- One of two arms that raise a crawler's camera carrier; 150 a year.
- Datum: lift shaft's axis; x toward the carrier's pivot, y up, z = 0 on the inner face, outward positive.
- Shaft: 12 mm, z = 0 to 12, with a 4 mm key standing 7.5 from the axis at 60 degrees to x.
- Carrier pivot at (165, 0): shoulder 6 mm from z = -3 to 7, head 10 x 4.5 beyond; flanged bush 6 x 8 x 6.
- Gas spring, 60 N: eye 3.6 thick, hole 4.1, at (112, 0), z = 6. Its 12 mm body runs from 14 to 74 from the eye, with a 4 mm rod beyond, and lies 9.5 to 15.6 degrees below the arm toward the shaft.
- A 15 mm post circles the pivot at radius 33.5 and must land on the arm at (133.4, 11.1) as a stop.
- Load on that stop: 8 N m, with 720 N along the arm.
- A link passes outside z = 15. Wet, gritty.

Two neighbours want to be where the arm is, so the outline follows them. The lower edge climbs at about 11 degrees toward the spring's eye, which keeps it clear of the 12 mm spring body. In the upper edge, a curved notch 15.4 wide lets the post swing in and land at the bottom of the travel.

The scooped section near x = 100 is the slimmest, about 11.2 high by 12 thick. The stop's 8 N m alone would give 8 N m / 251 mm³ = 32 MPa, which is low for 6061 aluminium. The thrust adds about 5 MPa, but it runs 11.6 below the section's middle and so bends it back. The most stress falls under the notch: the arm is 14.1 high there, and the thrust runs 3.4 above its middle and so adds to the bending. That makes 10.4 N m / 398 mm³ = 26 MPa, or 30 MPa with the thrust itself, which is still low.

The arm is 12 thick throughout. That gives the key its full length, and room to sink the pivot screw's head in a 13 mm counterbore 5.2 deep. A 4.2 slot takes the spring's eye on a pressed 4 mm pin. A set screw through the round hub end keeps the arm from sliding off its shaft.

It is milled from plate and the keyway is broached. The outer face also has a small blind hole.

The part in build123d (millimetres):

```python
"""Right arm."""

from functools import cache
from math import atan2, cos, degrees, hypot, radians, sin, tan
from build123d import *

SHAFT_D = 12
ARM_L = 165
LIFT_LOW = 2
LINK_DX = 32
LINK_DZ = 10
ARM_T = 12
ARM_HUB = 16
ARM_TIP = 12
KEY_ANGLE = 60
SHOULDER = 10
STRUT_ALONG = 112
STRUT_EYE = 3.6
POST_COLLAR = 15
X, Y, Z = Vector(1, 0, 0), Vector(0, 1, 0), Vector(0, 0, 1)
TIGHT = 0.01
POINT = 1 / tan(radians(70))


def side(y):
    return Plane.XZ.offset(-y)


def polar(r, angle):
    return r * cos(radians(angle)), r * sin(radians(angle))


def outline(*corners):
    """A flat face through corners (x, y) or (x, y, radius)."""
    spots, ends, edges = [Vector(*c[:2]) for c in corners], [], []
    for k, corner in enumerate(corners):
        p = spots[k]
        a, b = (spots[k - 1] - p).normalized(), (spots[(k + 1) % len(spots)] - p).normalized()
        r, half = corner[2] if len(corner) > 2 else 0, radians(a.get_angle(b)) / 2
        ends.append((p + a * r / tan(half), p + (a + b).normalized() * (r / sin(half) - r), p + b * r / tan(half)) if r else (p, None, p))
    for k, (start, middle, end) in enumerate(ends):
        if middle is not None:
            edges.append(Edge.make_three_point_arc(start, middle, end))
        edges.append(Edge.make_line(end, ends[(k + 1) % len(ends)][0]))
    face = Face(Wire(edges))
    return face if face.normal_at().Z > 0 else -face


def section(*corners, along=Z):
    """Half the section of a turned piece, from corners (diameter, length along the axis)."""
    flat = outline(*[(c[0] / 2, *c[1:]) for c in corners])
    return (Plane.XZ if along == Z else Plane((0, 0, 0), Z, Y)) * flat


def spun(*corners):
    return Solid.revolve(section(*corners), 360, Axis.Z)


def drilled(d, depth, flat=False, point=POINT):
    return spun((0, 0), (d, 0), (d, -depth), (0, -depth - (0 if flat else d / 2 * point)))


def stepped(*steps):
    """A hole of flat steps (diameter, depth from the mouth)."""
    tops = [0] + [depth for _, depth in steps]
    return spun((0, 0), *[p for (d, depth), top in zip(steps, tops) for p in ((d, -top), (d, -depth))], (0, -tops[-1]))


def holes(shape, out, *mouths):
    """Cuts that hole at each mouth, in a face that looks toward out."""
    add([Plane(tuple(p), z_dir=out).location * shape for p in mouths], mode=Mode.SUBTRACT)


ARM_KEY = 4
ARM_SEAT = SHOULDER - 3.2  # the floor under the pivot screw's head


@cache
def make_right_arm():
    reach, play = hypot(LINK_DX, LINK_DZ), 0.2
    fold = degrees(atan2(LINK_DZ, LINK_DX) + play / reach) + LIFT_LOW
    post = [Vector(ARM_L, 0) + Vector(*polar(reach, 180 - fold - turn)) for turn in (0, 15, 30)]
    with BuildPart() as arm:
        with BuildSketch():
            add(outline((0, 0), polar(ARM_HUB, -68), (38, -5.6, 30), (102, 6.5, 2.5), (103, -9, 8), (ARM_L, -ARM_TIP), (ARM_L, ARM_TIP), (120, 17.5, 60), (0, ARM_HUB)))
            Circle(ARM_HUB)
            with Locations((ARM_L, 0)):
                Circle(ARM_TIP)
            SlotArc(Edge.make_three_point_arc(*post), POST_COLLAR + 2 * play, mode=Mode.SUBTRACT)  # the link's post lands here when folded
        extrude(amount=ARM_T)
        with BuildSketch():
            Circle(SHAFT_D / 2 + 0.01)
            Rectangle(7.8, ARM_KEY, rotation=KEY_ANGLE, align=(Align.MIN, Align.CENTER))  # keyway to DIN 6885
        extrude(amount=ARM_T, mode=Mode.SUBTRACT)
        with BuildSketch(side(5.5)), Locations((STRUT_ALONG - 4, ARM_T / 2)):
            SlotOverall(22, STRUT_EYE + 0.6)  # the gas spring's eye
        extrude(amount=20, mode=Mode.SUBTRACT)
        holes(stepped((13, ARM_T - ARM_SEAT), (8, ARM_T)), Z, (ARM_L, 0, ARM_T))
        holes(drilled(4 - TIGHT, ARM_T), Z, (STRUT_ALONG, 0, ARM_T))
        holes(drilled(2.5, 4), Z, (STRUT_ALONG - 7, 11, ARM_T))
        holes(drilled(4, ARM_HUB - 4, flat=True), -X, (-ARM_HUB, 0, ARM_T / 2))
    return arm.part


result = make_right_arm()
```
